A reducer hangs on the cart's axle and is kept from turning by an upright arm. I need the fixed point for that arm's top end. Take the top bolt's axis as datum. The deck's underside is 116 mm above it, and the web of a cross beam is 158 mm behind it; you may use both. The beam's foot reaches 70 mm from the web toward you, its top 24 mm below the datum.

The arm's rubber bush has a steel sleeve 24 mm across and 32 mm long. An M16 bolt clamps it sideways against your piece, and no spanner gets to the far side. The load is 3.5 kN, up or down, at the middle of the sleeve. One per cart, 100 a year.

The bolt can't have a nut, so the lug itself must hold the thread. That asks for heavy plate: 25 mm S235 gives the M16 more than its own diameter of thread. It is laser-cut, welded in, and tapped afterwards so that welding can't distort the thread.

The plate runs up to the deck along 190 mm and back to the beam's web, so the load goes into two welds at right angles. Its lower edge slopes up toward the beam and clears the beam's foot by about 15 mm.

The sleeve puts the load 28.5 mm off the plate's middle: 3.5 kN x 28.5 mm = 100 N m of sideways bending. Counting only the 64 mm of plate round the bolt, less the hole's 16, that gives 20 MPa. The lower corners are rounded at 20 mm.

CAD program (build123d, mm):

```python
"""Torque lug."""

import math
from build123d import *

RAIL_Z = 20  # the rail heads
HEIGHT = RAIL_Z + 560
PLATE, HEAVY_PLATE = 10, 25
UNDER_DECK = HEIGHT - PLATE
WELL = 200  # half the length of a wheel's well
WHEELBASE = 1700
AXLE_Y = WHEELBASE / 2
WELL_YS = (AXLE_Y - WELL - PLATE / 2, AXLE_Y + WELL + PLATE / 2)
SNIPE = 20
TREAD_D = 300
AXLE_Z = RAIL_Z + TREAD_D / 2
DRIVE_TILT = 20
TORQUE_X = 392
ARM_L = 150
ARM_W = 64
TORQUE_Y = AXLE_Y - TORQUE_X * math.cos(math.radians(DRIVE_TILT))
TORQUE_Z = AXLE_Z + TORQUE_X * math.sin(math.radians(DRIVE_TILT)) + ARM_L

reach, low = WELL_YS[0] - PLATE / 2 - TORQUE_Y, -ARM_W / 2
with BuildPart() as lug:
    with BuildSketch() as outline:
        Polygon((low, low), (-low, low), (reach, SNIPE), (reach, UNDER_DECK - TORQUE_Z), (low, UNDER_DECK - TORQUE_Z), align=None)
        fillet(outline.vertices().group_by(Axis.Y)[0], SNIPE)
    extrude(amount=HEAVY_PLATE)
    Hole(16 / 2)

result = lug.part
```
